Behind a machine bed lies an energy chain, 150 wide and 70 high. Its lower strand and the leads to it need a tray over a run of 5900 mm. The run is to be made as two equal pieces, the same part twice, so 60 a year.

Measure x from the run's left end. Steel arms, 9.5 thick, support it from below, with their right-hand faces at x 90, 959, 1829, 2698, 3568, 4437 and 5307. The chain's fixed bracket is held by two M6 screws at x 3305, 35 to each side of the chain's middle. Allow 15 kg per metre for chain and leads. The chain must not wander sideways, and coolant that drips in must get out on the left-hand piece.

I fold a plain channel from 1.9 mm DC01, 2950 long and 170 wide outside, with walls 70 high. That leaves 166 inside, so the 150 chain has 8 mm at each side and is guided over most of its height.

The longest free end is at the joint, where the right-hand piece starts 3558 − 2950 = 608 before its first arm. At 15 kg/m that is a moment of 27 Nm, and the folded section takes it with about 5 MPa. A flat sheet would sag; the walls do the work. The tray is welded to the arms.

The bracket's two 6.6 holes are needed only in the right-hand piece, 355 from its start. I cut them in both, so that there is one part to make and store, and on the left they serve as drains. The long folds take a wider bending radius, 4.75. The tray is powder coated.

The part in CadQuery (millimetres):

```python
"""Cable tray."""

import cadquery as cq

SKIN = 1.9
CLEAR = {3: 3.4, 4: 4.5, 5: 5.5, 6: 6.6, 8: 9, 10: 11, 12: 13.5, 16: 17.5}  # ISO 273 medium
BED_HALF = 2700
X_CHAIN_Y = 2000
X_CHAIN_ANCHOR = 650
LINK_SCREWS = [(45, -35), (45, 35)]
CABLE_TRAY_Y = (X_CHAIN_Y - 85, X_CHAIN_Y + 85)
CABLE_TRAY = 2950


def bend_radius(t, length):
    """One thickness; two from 3 mm, and long bends in thin sheet take a wider die."""
    return t * (2 if t > 3 else 1 if length < 1500 else 2.5)


def make_cable_tray():
    """From x = 0, each piece's own left end; the chain's middle lies at y = 2000.
    X_CHAIN_ANCHOR counts from the bed's middle, which lies BED_HALF from the run's left end.
    The chain is anchored in the right-hand piece; in the left-hand one the holes are drains."""
    y0, y1 = CABLE_TRAY_Y
    r = bend_radius(SKIN, CABLE_TRAY)
    inside = (
        cq.Workplane("XY", origin=(0, y0 + SKIN, SKIN))
        .box(CABLE_TRAY, y1 - y0 - 2 * SKIN, 70 - SKIN, centered=False)
        .edges("|X and <Z")
        .fillet(r)
    )
    screws = (
        cq.Workplane("XY")
        .pushPoints([(X_CHAIN_ANCHOR + BED_HALF - CABLE_TRAY - x, X_CHAIN_Y + y) for x, y in LINK_SCREWS])
        .circle(CLEAR[6] / 2)
        .extrude(SKIN)
    )
    return (
        cq.Workplane("XY", origin=(0, y0, 0))
        .box(CABLE_TRAY, y1 - y0, 70, centered=False)
        .edges("|X and <Z")
        .fillet(r + SKIN)
        .cut(inside)
        .cut(screws)
    )


result = make_cable_tray()
```
